Between a drone's fuselage and its removable left wing sits this fairing. The seam is 110 mm from the centre line. There the wing section is 243 mm long, 15% thick and 4% cambered, from 83 mm ahead of the datum to 160 behind. At the datum its chord line is 12.4 mm under the thrust axis; it is raised 3.3 degrees toward the nose, and the wing rises 0.85 degrees toward its tip. The curved shell inboard is supplied as a surface.

Two carbon sleeves, 22 and 12 mm outside, end in the part 14 and 91 mm behind the datum, 1 and 9 mm under the thrust axis. A socket faces the wing 54 mm behind the datum, on the section's mean line and 7.6 mm inside the seam: flange 53 x 12.5 mm, body 41.3 x 10.7, screws 47 apart. A latch hooks on an M4 stud on top, 29 mm ahead and 10 inboard, pulling 75 N, or 130 while closing; the wing bears on the seam beside it. 100 a year are needed.

The shape blends a wing section into a curved shell and holds four different seats, so I print it in PA12 and paint it.

The outside starts as the wing's section at the seam and swells toward the fuselage. The shell's surface trims it with 0.15 mm for glue, which leaves a feather edge to be faired with resin. Walls are 1.4 mm; the face toward the wing is 2.5 mm, since the wing is drawn against it.

Collars 27 and 17 mm across surround the sleeves, bored 22.3 and 12.3 mm, so the sleeve ends are bonded over a length and not on a thin edge. The socket lies in a recess of 54.3 x 13.8 mm, which leaves its floating mate room to move. Under the latch stud a block of 15 x 12 mm gives depth for a threaded insert in a 5 mm hole.

CAD program (CadQuery, mm):

```python
"""Left root fairing, in the wing's frame: the origin is on the drone's centre line at the datum, 14 under the thrust axis.
X runs to the right, so the part lies at negative X; Y runs forward along the chord and Z up, tilted with the wing's incidence and dihedral."""

import math
import cadquery as cq

DRAFT = 1.5
FIT = 0.15  # bond line, or play between ground carbon tubes
PLAY = 0.3  # across a sintered or laser-cut seat
SIDES = (-1, 1)
HULL_DROP = 55
HULL_PITCH = 4
HULL_ROWS = ((422, 0, 0, 0, 2.1, 2.1), (385, 48, 46, 38, 2.1, 2.1), (330, 76, 72, 57, 2.1, 2.1), (250, 95, 91, 67, 2.1, 2.1),
             (150, 101, 101, 75, 2.1, 2.1), (50, 101, 103, 82, 2.1, 2.1), (-60, 98, 98, 88, 2.1, 2.1), (-160, 91, 89, 87, 2.1, 2.1),
             (-270, 78, 78, 76, 2.1, 2.1), (-360, 64, 67, 63, 2.1, 2.1), (-470, 48, 54, 48, 2.1, 2.1), (-570, 37, 43, 36, 2.1, 2),
             (-680, 29, 33, 29, 2, 2), (-800, 24, 24, 24, 2, 2))
WING_ROOT, WING_END = 110, 1133
WING_LEAD, WING_TRAIL = (83, 32), (-160, -127)  # at the root and at the end
WING_SHAPE = (0.15, 0.04, 2.6)  # thickness, camber, trailing edge
WING_DROP = 14
DIHEDRAL = 0.85
INCIDENCE = 3.3
LATCH_Y = 29
LATCH_POST = 100
FAIRING_FACE = WING_ROOT - 0.05
KEEPER_FLANGE = 10
JOINERS = ((-14, -1, 20), (-91, -9, 10))  # y, z, d
SLEEVE_WALL = 1
PLUG_FLANGE = (53, 12.5, 0.8)
PLUG_SCREWS = 47
PLUG_BODY = (41.3, 10.7, 4.5)
PLUG_GAP = 6.6
PLUG_BUSH = 0.4
PLUG_FLOAT = 0.5
PLUG_Y = -54
# the hull and the wing, as seen from the thrust axis
HULL = cq.Location((0, 0, -HULL_DROP)) * cq.Location((0, 0, 0), (1, 0, 0), -HULL_PITCH)
WING_AT = (cq.Location((0, 0, -WING_DROP)) * cq.Location((0, 0, 0), (0, 1, 0), -DIHEDRAL)
           * cq.Location((0, 0, 0), (1, 0, 0), INCIDENCE))
ACROSS = cq.Location(cq.Plane.named("YZ"))  # a flat piece that stands across the span


def within(frame, place):
    """The place as seen from the frame."""
    return frame.inverse * place


def boss(d, z0, z1, on, spots=((0, 0),)):
    plane = cq.Plane(on * cq.Location((0, 0, z0)))
    return cq.Workplane(plane).pushPoints(spots).circle(d / 2).extrude(z1 - z0)


def pad(width, length, z0, z1, r, on):
    plane = cq.Plane(on * cq.Location((0, 0, z0)))
    outline = cq.Sketch().rect(width, length).vertices().fillet(r)
    return cq.Workplane(plane).placeSketch(outline).extrude(z1 - z0)


def last_at(values, at):
    """Index of the last of the rising values that is not past the given one."""
    return sum(v <= at for v in values) - 1


def eased(rows, at):
    """The row at a place between the given ones, on curves that pass through them and never overshoot."""
    steps = [b[0] - a[0] for a, b in zip(rows, rows[1:])]
    rates = [[(v - u) / h for u, v in zip(a[1:], b[1:])] for a, b, h in zip(rows, rows[1:], steps)]
    slopes = [rates[0], *([2 * p * q / (p + q) if p * q > 0 else 0 for p, q in zip(a, b)] for a, b in zip(rates, rates[1:])), rates[-1]]
    k = min(max(last_at([r[0] for r in rows], at), 0), len(steps) - 1)
    t, h = (at - rows[k][0]) / steps[k], steps[k]
    return [(1 + 2 * t) * (1 - t) ** 2 * a + t * (1 - t) ** 2 * h * p + t * t * (3 - 2 * t) * b + t * t * (t - 1) * h * q
            for a, b, p, q in zip(rows[k][1:], rows[k + 1][1:], slopes[k], slopes[k + 1])]


def girth(rows, y, inset=0):
    """Half width, height above and depth below the parting of a round-nosed body, inset under its skin; then its fullness."""
    nose = rows[0][0]
    along = [(math.sqrt(nose - r[0]), *r[1:]) for r in rows]
    here, aft = eased(along, math.sqrt(nose - y)), eased(along, math.sqrt(nose - y + 0.01))
    slopes = [(b - a) / 0.01 for a, b in zip(here[:3], aft)]
    return [v - inset * math.hypot(1, s) for v, s in zip(here, slopes)] + here[3:]


def arch(y, half, high, power):
    """Half a section across Y: a full ellipse that leans in from the parting by the draft."""
    lean, turns = math.tan(math.radians(DRAFT)) * high, [k * math.pi / 200 for k in range(201)]
    rise = [math.sin(t) ** (2 / power) if 0 < k < 200 else 0 for k, t in enumerate(turns)]
    fine = [cq.Vector((half - lean * r) * math.copysign(abs(math.cos(t)) ** (2 / power), math.cos(t)), y, high * r) for t, r in zip(turns, rise)]
    run = [0]
    for a, b in zip(fine, fine[1:]):
        run.append(run[-1] + (b - a).Length)
    points = [fine[0]]
    for k in range(1, 12):
        s = run[-1] * k / 12
        i = last_at(run, s)
        points.append(fine[i] + (fine[i + 1] - fine[i]) * ((s - run[i]) / (run[i + 1] - run[i])))
    points.append(fine[-1])
    ways = [cq.Vector(-lean, 0, way * high).normalized() * (run[-1] / 12) for way in (1, -1)]
    return cq.Edge.makeSpline(points, tangents=ways, parameters=list(range(13)), scale=False)


def upper_ring(y, half, above, upper, past):
    """The upper half of a section, on a skirt that reaches past the parting."""
    skirt = [cq.Vector(*p) for p in ((-half, y, 0), (-half - 0.1, y, -past), (half + 0.1, y, -past), (half, y, 0))]
    return cq.Wire.assembleEdges([arch(y, half, above, upper), *(cq.Edge.makeLine(a, b) for a, b in zip(skirt, skirt[1:]))])


def upper_trunk(rows, front, back, inset, past):
    """The upper half of a length of such a body, clear of its nose."""
    count = max(round((front - back) / 14), 2)
    rings = []
    for k in range(count + 1):
        y = front + (back - front) * k / count
        half, above, _, upper, _ = girth(rows, y, inset)
        rings.append(upper_ring(y, half, above, upper, past))
    return cq.Solid.makeLoft(rings)


def foil_height(u, chord, side, thick, camber, edge):
    """Height of the upper (1) or lower (-1) face of a NACA four-digit section at the fraction u of its chord."""
    half = 5 * thick * (0.2969 * math.sqrt(u) - 0.126 * u - 0.3516 * u ** 2 + 0.2843 * u ** 3 - 0.1036 * u ** 4)
    mean = camber * ((0.8 * u - u * u) / 0.16 if u < 0.4 else (0.2 + 0.8 * u - u * u) / 0.36)
    return chord * (mean + side * half) + side * edge / 2 * u


def foil_points(x, nose, tail, side, shape, inset=0, stop=1):
    """Points of one face from the nose to stop of the chord, inset under the skin."""
    chord, points = nose - tail, []
    for k in range(13):
        t = math.sqrt(stop) * k / 12
        a, b = (cq.Vector(x, nose - chord * s * s, foil_height(s * s, chord, side, *shape)) for s in (t, t + 1e-5))
        way = (b - a).normalized() if t else cq.Vector(0, 0, side)
        points.append(a + cq.Vector(0, -way.z, way.y) * (side * inset))
    return points


def foil(x, nose, tail, shape, inset=0, stop=1):
    """A wing section across X, or the part of it from the nose to stop."""
    top, bottom = (foil_points(x, nose, tail, side, shape, inset, stop) for side in (1, -1))
    points = top[::-1] + bottom[1:]
    skin = cq.Edge.makeSpline(points, parameters=list(range(len(points))))
    return cq.Wire.assembleEdges([skin, cq.Edge.makeLine(bottom[-1], top[-1])])


def edges_at(x):
    share = (x - WING_ROOT) / (WING_END - WING_ROOT)
    return [a + (b - a) * share for a, b in (WING_LEAD, WING_TRAIL)]


def skin_point(x, u, side):
    lead, trail = edges_at(x)
    return cq.Vector(x, lead - u * (lead - trail), foil_height(u, lead - trail, side, *WING_SHAPE))


def chord_share(x, y):
    lead, trail = edges_at(x)
    return (lead - y) / (lead - trail)


def on_skin(x, u, side):
    """A place on the upper (1) or lower (-1) skin: X runs out along it, Z stands square on it, upward."""
    here = skin_point(x, u, side)
    along, ahead = skin_point(x + 1, u, side) - here, skin_point(x, u - 0.001, side) - here
    return cq.Location(cq.Plane(here, along, along.cross(ahead)))


PLUG_SEAT = PLUG_GAP + PLUG_FLANGE[2] + PLUG_BUSH  # from the socket's flange to the seat of the plug's float bushes
PLUG_SPOTS = [(side * PLUG_SCREWS / 2, 0) for side in SIDES]
ROOT_PLUG = cq.Location((WING_ROOT + FIT - PLUG_SEAT, PLUG_Y, skin_point(WING_ROOT, chord_share(WING_ROOT, PLUG_Y), 0).z)) * ACROSS


def socket_seat(body, place, depth):
    """Cuts the recess in which a wing socket is screwed down, with room for the floating plug, and the way for its body."""
    flange = [size + 2 * PLUG_FLOAT + PLAY for size in PLUG_FLANGE[:2]]
    way = [size + 2 * PLAY for size in PLUG_BODY[:2]]
    return (
        body.cut(pad(*flange, -PLUG_FLANGE[2], 12, r=1, on=place))
        .cut(pad(*way, -depth, 0, r=2, on=place))
        .cut(boss(1.7, -7.3, 0, on=place, spots=PLUG_SPOTS))
    )


def fillet_form(inset, x0, x1, stop=1):
    """The wing's root section, swelling toward the fuselage."""
    lead, trail = edges_at(WING_ROOT)
    thick, camber, edge = WING_SHAPE
    sections = []
    for k in range(7):
        x = x0 + (x1 - x0) * k / 6
        swell = ((WING_ROOT - x) / 50) ** 2
        shape = (thick + 0.02 * swell, camber, edge + 12 * swell)
        sections.append(foil(x, lead + 26 * swell, trail - 34 * swell, shape, inset, stop))
    return cq.Solid.makeLoft(sections)


def joiner_place(y, z):
    return within(WING_AT, cq.Location((0, y, z)) * ACROSS)


LATCH = on_skin(WING_ROOT, chord_share(WING_ROOT, LATCH_Y), 1)
KEEPER = LATCH * cq.Location((LATCH_POST - WING_ROOT, 0, 1))


def make_root_fairing():
    """The right wing root: its feather edge is faired into the fuselage with resin. It carries the sleeves' ends, the socket and the latch's keeper."""
    face = FAIRING_FACE
    fairing = cq.Workplane(obj=fillet_form(0, 48, face)).cut(cq.Workplane(obj=fillet_form(1.4, 44, face - 2.5, 0.93)))
    for y, z, d in JOINERS:
        fairing = fairing.union(boss(d + 7, 60, face - 1, on=joiner_place(y, z)))
    fairing = (
        fairing.union(pad(PLUG_FLANGE[0] + 5, PLUG_FLANGE[1] + 5, -8.5, PLUG_SEAT - 1, r=2, on=ROOT_PLUG))
        .union(pad(15, KEEPER_FLANGE + 2, -10, -2.1, r=2, on=KEEPER * cq.Location((1.5, 0, 0))))
        .union(boss(KEEPER_FLANGE + 1, -3, 0, on=KEEPER))
        .cut(boss(5, -7.5, 0, on=KEEPER))
    )
    hull = upper_trunk(HULL_ROWS, 150, -230, -FIT, 1).moved(within(WING_AT, HULL))
    fairing = fairing.cut(cq.Workplane(obj=hull))
    for y, z, d in JOINERS:
        fairing = fairing.cut(boss(d + 2 * SLEEVE_WALL + PLAY, 40, 120, on=joiner_place(y, z)))
    return socket_seat(fairing, ROOT_PLUG, 10)


part = make_root_fairing()

result = part.mirror("YZ")
```
